Design the shaft of a two-stage air compressor for a fuel cell engine, which turns at 100,000 rpm, clockwise seen from the low-stage end, with up to 2.5 N m. Distances run from the middle of the magnets toward each end: ring magnets (25.02 mm bore, 30.1 outside) fill 0 to 25; a shrunk titanium sleeve, bore 30, covers them to 33 and must grip the shaft itself at the low-stage end, while at the other end a pressed ring, bore 24.96, fills 25 to 33. Then come air foil bearings, bore 25, at 53 to 78; a spacer or thrust runner, bore 11, at 82 to 96.5; a wheel, bore 10, at 96.5 to 122; and an M8 lock nut 7 mm long, left-hand at the low stage. There is no oil, and the foils rub at each start and stop. Yearly need: 300.

Everything that spins hangs on this piece, so its seats must share one axis. It is turned from 17-4PH, hardened to 44 HRC against the foils' rubbing, then ground between centres and balanced. The steel is also magnetic and carries the magnets' flux.

- One collar, 30.1 mm across and 8 mm long, stops the magnets and takes the sleeve 0.1 mm tight, which drives the shaft. A second would keep the magnets from sliding on.
- The magnet seat is 25.00 mm, the journals 24.94. The end ring therefore slides over a journal and grips only on its seat, and the bearings have 0.03 mm all round.
- Each stub steps from 11.03 to 10.03 mm: both hubs sit 0.03 mm tight, and the first passes freely over the wheel's seat.
- The whole torque in one 10.03 mm stub gives 16 × 2,500 / (π × 10.03³) = 13 MPa.
- A 6.2 mm relief lets each M8 thread run out before the wheel's seat. With opposite hands, both nuts tighten as the rotor runs up.
- A grinding wheel leaves a radius in an inner corner, which at the collar's magnet face and at both 82 mm shoulders would hold the magnets and the first hubs off their stops. Each of these seats therefore has a relief 2 mm wide and 0.2 mm deep beside its shoulder, turned with a tip radius of 0.2 mm at most, which stays below the seat. That leaves 10.63 mm in the stub, still more than the wheel's seat, and 11 mm of seat under each first hub.

The model, in build123d:

```python
"""Rotor shaft."""

from build123d import *

X = Vector(1, 0, 0)
Z = Vector(0, 0, 1)
ORIGIN = (0, 0, 0)
MOTOR_HALF = 70
STATOR_HALF = 25
SHIELD_T = 10
BACK_PLATE_T = 16
JOURNAL_D = 25
WHEEL_X = MOTOR_HALF + SHIELD_T + BACK_PLATE_T


def facing(at, way):
    return Plane(origin=at, z_dir=way).location


def bosses(points, way, d, length, mode=Mode.ADD):
    with Locations(*[facing(p, way) for p in points]):
        Cylinder(d / 2, length, align=(Align.CENTER, Align.CENTER, Align.MIN), mode=mode)


def boss(at, way, d, length):
    bosses([at], way, d, length)


def turned(profile, at=ORIGIN, way=Z, mode=Mode.ADD):
    """A profile of (radius, height) or (radius, height, corner radius), revolved about the way."""
    frame = Plane(origin=at, z_dir=way)
    with BuildSketch(Plane(origin=at, x_dir=frame.x_dir, z_dir=-frame.y_dir)) as half:
        with BuildLine():
            Polyline([p[:2] for p in profile], close=True)
        make_face()
        for r, h, radius in (p for p in profile if len(p) > 2 and p[2]):
            fillet(half.vertices().sort_by_distance((r, h))[0], radius)
    revolve(half.sketch, Axis(at, way), mode=mode)


def both_ends(half):
    """A profile that is the same at both ends, from its half toward +x."""
    return [(r, -x) for r, x in half[::-1]] + half


SHIELD_X = MOTOR_HALF + SHIELD_T
WHEEL_BORE = 10
SHOULDER_X, HUB_X, NUT_X, STUB_D = SHIELD_X + 2, WHEEL_X + 0.5, WHEEL_X + 26, WHEEL_BORE + 0.03
SHAFT_HALF, RELIEF_X, RELIEF_D, JOURNAL_R = NUT_X + 9, (NUT_X - 4, NUT_X - 1), 6.2, JOURNAL_D / 2 - 0.03
SHAFT_TIP, CENTRE_DEPTH = [(4, SHAFT_HALF - 1), (3, SHAFT_HALF)], 2.6
MAGNET_D = 30.1
ROTOR_COLLAR = 8
ROTOR_HALF = STATOR_HALF + ROTOR_COLLAR
HUB_BORE = 11
HUB_SEAT_D = HUB_BORE + 0.03
GRIND_W, GRIND_DEPTH = 2, 0.2  # reliefs beside the shoulders, in which the grinding wheel runs out; tip radius 0.2 at most
STUB_SEATS = [
    *[(HUB_SEAT_D / 2 - GRIND_DEPTH, x) for x in (SHOULDER_X, SHOULDER_X + GRIND_W)], (HUB_SEAT_D / 2, SHOULDER_X + GRIND_W),
    (HUB_SEAT_D / 2, HUB_X - 1.5), (STUB_D / 2, HUB_X - 0.3), (STUB_D / 2, RELIEF_X[0])]

stub = [(JOURNAL_R, SHOULDER_X), *STUB_SEATS, *[(RELIEF_D / 2, x) for x in RELIEF_X], (4, RELIEF_X[1])]
seat = [(JOURNAL_D / 2, ROTOR_HALF), (JOURNAL_R, ROTOR_HALF)]
with BuildPart() as shaft:
    turned(both_ends([*seat, *stub, *SHAFT_TIP, (1.5, SHAFT_HALF), (0, SHAFT_HALF - CENTRE_DEPTH)]), way=X)
    boss(X * -ROTOR_HALF, X, MAGNET_D, ROTOR_COLLAR)
    root, end = JOURNAL_D / 2 - GRIND_DEPTH, GRIND_W - STATOR_HALF  # relief at the collar's magnet face
    turned([(root, -STATOR_HALF), (JOURNAL_D, -STATOR_HALF), (JOURNAL_D, end), (root, end)], way=X, mode=Mode.SUBTRACT)

result = shaft.part
```
